A robot's line sensor board, 7 g in mass, must hang level beneath the front of the deck with its eyes 8 to 9 mm above the floor. The deck's underside is 50 mm up, with two M3 holes 18 mm apart across the robot, 9 mm behind its front edge; nothing may stand out beyond that edge. The board's two holes lie straight below them. It is 1.6 mm thick, sits under 3 mm spacers, and its eyes reach 7 mm below it. On its upper face a trimmer and a plug leave 45 mm free across the middle. Nuts at both levels must be reachable from the front. Five are made a year, for dry rooms.

The heights fix the drop: 50 − 30 − 3 − 1.6 − 7 leaves the eyes 8.4 mm above the floor, so the bracket is 30 mm high. I make it a channel lying on its side, laser-cut from 1.5 mm aluminium 5052-H32 with both flanges bent from the web. The upper flange bolts to the deck and the lower one carries the board, with their holes in line.

The web is at the rear, 10 mm behind the screws, which leaves room for the nuts. The open front lets fingers and a spanner in. The flanges end 6 mm ahead of the screws, 3 mm short of the deck's edge.

A width of 36 mm passes between trimmer and plug and leaves over 7 mm of metal outside each hole. The free corners are rounded to 2 mm because hands reach past them.

The part in CadQuery (millimetres):

```python
"""Sensor bracket. A channel that hangs the line sensors 8.4 mm above the floor.

The origin lies on the deck's underside, midway between the two screws; z points up and the robot's front is at -x.
SENSOR_X is the screws' place from the deck's middle, and does not shape the part.
"""

import cadquery as cq

M3_CLEAR = 3.4
SHEET_T, SHEET_R, SHEET_CORNER = 1.5, 1.5, 2
SENSOR_X, SENSOR_SCREW_Y = -111, 9
HANGER_W, HANGER_H, HANGER_FRONT, HANGER_BACK = 36, 30, 6, 10  # its flanges reach before and behind their screws

SENSOR_SPOTS = [(SENSOR_X, s * SENSOR_SCREW_Y) for s in (-1, 1)]

channel = (
    cq.Workplane("XY", origin=(-HANGER_FRONT, 0, -HANGER_H / 2))
    .box(HANGER_FRONT + HANGER_BACK, HANGER_W, HANGER_H - 2 * SHEET_T, centered=(False, True, True))
    .edges("|Y and >X")
    .fillet(SHEET_R)
)

bracket = (
    cq.Workplane("XY", origin=(-HANGER_FRONT, 0, -HANGER_H / 2))
    .box(HANGER_FRONT + HANGER_BACK + SHEET_T, HANGER_W, HANGER_H, centered=(False, True, True))
    .edges("|Y and >X")
    .fillet(SHEET_R + SHEET_T)
    .cut(channel)
    .edges("|Z and <X")
    .fillet(SHEET_CORNER)
)

holes = (
    cq.Workplane("XY")
    .pushPoints([(0, y) for _, y in SENSOR_SPOTS])
    .circle(M3_CLEAR / 2)
    .extrude(-HANGER_H)
)

result = bracket.cut(holes)
```
